Each of the two cable boxes on our flameproof transformer ends in a frame against which its lid is bolted. We need 600 frames a year.

Behind the frame stand the box walls, 446 × 342 mm outside and 12 mm thick. In front lies a lid of 544 × 460 mm. Both are centred on the frame. Eighteen M12 bolts pass through on a rectangle of 504 × 416 mm, six along each long side and five along each short one, corners included. Each is tightened to 45 kN, with its nut behind the frame. Hinge leaves are welded to one upright edge.

The water test presses on the lid with 1.5 MPa × 152,000 mm² = 228 kN. The metal joint must be at least 25 mm long and may open by 0.5 mm at most. A round silicone cord of 5.3 mm, inside the joint, keeps out dust and water. The lid is opened underground, and welding will pull the frame out of flat.

The joint face has to be flat after welding, and that decides how the frame is made. It is flame cut from S355 plate and welded to the box. After stress relief it is faced to 30 mm, grooved and drilled.

The opening is 422 × 318 mm, level with the inside of the walls. The seal groove runs over the walls' outer line, 7 mm wide and 4 mm deep, so it squeezes the cord by a quarter. Outside it at least 45.5 mm of bare metal remains to the edge, well over the 25 mm asked. Between groove and bolt holes there is at least 19 mm.

Bending stress is low: 228 / 18 = 12.7 kN a bolt, at most 43 mm from the wall's middle. Stiffness counts more. I estimate a gap of 0.43 mm under test pressure, close to the limit and still to be tested.

The holes are 13 mm. At 14 mm each nut would lose another 21 mm² of seat, and the nuts already press hard on the steel.

The part in CadQuery (millimetres):

```python
"""Box flange."""

import cadquery as cq

BOX_W = 446
BOX_H = 342
BOX_T, BOX_R = 12, 10  # the walls, and the corners of the opening
LID_W = 544
LID_H = 460
LID_R = 6
BOX_FLANGE_T = 30
LID_BOLTS, LID_BOLT_SPAN = (6, 5), (504, 416)
BOX_FLANGE_HOLE = 13  # close, so that the whole face of each nut bears
CORD_GROOVE_W = 7
CORD_GROOVE_DEEP = 4
CORD_R = 22


def border(nx, ny, width, height):
    """Evenly spaced points round a rectangle."""
    return [(width * (i / (nx - 1) - 0.5), height * (j / (ny - 1) - 0.5)) for i in range(nx) for j in range(ny) if i in (0, nx - 1) or j in (0, ny - 1)]


LID_HOLES = border(*LID_BOLTS, *LID_BOLT_SPAN)


def rounded_block(length, width, thickness, corner):
    return cq.Workplane("XY").rect(length, width).extrude(thickness).edges("|Z").fillet(corner)


def square_cord_line(width, height, out):
    return rounded_block(width + 2 * out, height + 2 * out, CORD_GROOVE_DEEP, CORD_R + out)


def lid_cord_line(out=0):
    return square_cord_line(BOX_W, BOX_H, out)


def cord_groove(line, face):
    """What is milled out of a flange for its seal."""
    groove = line(CORD_GROOVE_W / 2).cut(line(-CORD_GROOVE_W / 2))
    return groove.translate((0, 0, face - CORD_GROOVE_DEEP))


opening = rounded_block(BOX_W - 2 * BOX_T, BOX_H - 2 * BOX_T, BOX_FLANGE_T, BOX_R)

result = (
    rounded_block(LID_W, LID_H, BOX_FLANGE_T, LID_R)
    .cut(opening)
    .cut(cord_groove(lid_cord_line, BOX_FLANGE_T))
    .cut(cq.Workplane("XY").pushPoints(LID_HOLES).circle(BOX_FLANGE_HOLE / 2).extrude(BOX_FLANGE_T))
)
```
